This is the hinged front of an indoor IP30 control box, 120 a year; it rests on a rim 203.2 wide and 254 high, and must stand a 100 N pull at its middle. From its centre, seen from the front, a quarter-turn latch sits 60.5 mm to the right, with a cap 22.4 across and 3.6 high that must not project, and a barrel 17.7 over its corners and 13.8 over its flats that needs stops 90° apart against 1.5 N m. Four M4 screws at 95 x 196 mm, centred 22.5 left and 3 below, carry a circuit board inside, and two hinge leaves 1.9 mm thick are welded inside the left edge, between door and body.

To keep probes out without a gasket, the door is a pan that overlaps the rim: 213 x 266 mm with 12.7 mm flanges in 1.52 mm DC01. Inside the side flanges there are 3.4 mm to the body, enough for the 1.9 mm leaves.

It is turret punched, since the same machine can form the latch's dish, and then folded. The top and bottom flanges close over the side ones with a 0.2 mm slit, which is welded and dressed.

The dish is 4 mm deep with a 25 mm floor and 45° walls, so the cap ends 0.4 mm below the face. The latch hole is 18.1 mm round with flats 14.1 mm apart; the flats stop the barrel's square corners. It is milled after the dish is formed, because forming would stretch a hole cut earlier. The board's screws get 4.5 mm holes.

CAD program (OpenSCAD, mm):

```openscad
// Door. Front face on z = 0, flanges and dish toward +z.
// Origin at the door's centre; seen from the front, +x points right and +y down.

$fn = 96;
eps = 0.01;

T = 1.52;
BEND_R = T;
FOLD = BEND_R + T;
DOOR_W = 213;
DOOR_H = 266;
DOOR_D = 12.7;
CORNER_GAP = 0.2;  // the door's corners are welded shut and dressed; slit and relief are drawn without the bead
CORNER = T + CORNER_GAP;
CLEAR_M4 = 4.5;
LATCH_X = 60.5;
DISH_D = 25;
DISH_H = 4;
HOLE_D = 18.1;  // cut after the dish is formed
HOLE_FLATS = 14.1;
HOLE_R = 1.7;
BOARD_AT = [-22.5, -3];
BOARD_PITCH = [95, 196];

function grid(pitch, at = [0, 0]) =
    [for (j = [1, -1], i = [-1, 1]) [at[0] + i * pitch[0] / 2, at[1] + j * pitch[1] / 2]];

DOOR_SCREWS = grid(BOARD_PITCH, BOARD_AT);

// Section of a sheet folded to a U, open toward +y.
module channel(width, depth) {
    core = [width - 2 * FOLD, 2 * depth - 2 * FOLD];
    intersection() {
        translate([0, depth]) difference() {
            offset(r = FOLD) square(core, center = true);
            offset(r = BEND_R) square(core, center = true);
        }
        square([width, 2 * depth], center = true);
    }
}

module latch_hole() {
    offset(r = HOLE_R) offset(delta = -HOLE_R) intersection() {
        circle(d = HOLE_D);
        square([HOLE_FLATS, HOLE_D + 1], center = true);
    }
}

// Hollow of the dish, its 45 degree wall rounded into the front face
module dish_hollow() {
    rim = DISH_D / 2 + DISH_H + FOLD * tan(22.5);
    rotate_extrude() polygon(concat(
        [[0, -eps], [rim, -eps]],
        [for (i = [0:12]) let (a = -90 - 45 * i / 12) [rim + FOLD * cos(a), FOLD + FOLD * sin(a)]],
        [[DISH_D / 2, DISH_H], [0, DISH_H]]
    ));
}

difference() {
    union() {
        rotate([90, 0, 0])
            linear_extrude(height = DOOR_H - 2 * FOLD, center = true) channel(DOOR_W, DOOR_D);
        rotate([90, 0, 90])
            linear_extrude(height = DOOR_W - 2 * FOLD, center = true) channel(DOOR_H, DOOR_D);

        // The top and bottom flanges close the corners over the side flanges
        translate([0, 0, FOLD]) linear_extrude(height = DOOR_D - FOLD) {
            for (s = [-1, 1]) {
                translate([0, s * (DOOR_H - T) / 2]) square([DOOR_W, T], center = true);
                translate([s * (DOOR_W - T) / 2, 0]) square([T, DOOR_H - 2 * CORNER], center = true);
            }
        }

        translate([LATCH_X, 0, T - eps])
            cylinder(h = DISH_H + eps, r1 = DISH_D / 2 + DISH_H + eps, r2 = DISH_D / 2);
    }

    translate([LATCH_X, 0, 0]) dish_hollow();

    translate([0, 0, -eps]) linear_extrude(height = DOOR_D + eps) {
        translate([LATCH_X, 0]) latch_hole();
        for (p = DOOR_SCREWS)
            translate([p[0], -p[1]]) circle(d = CLEAR_M4);
    }
}
```
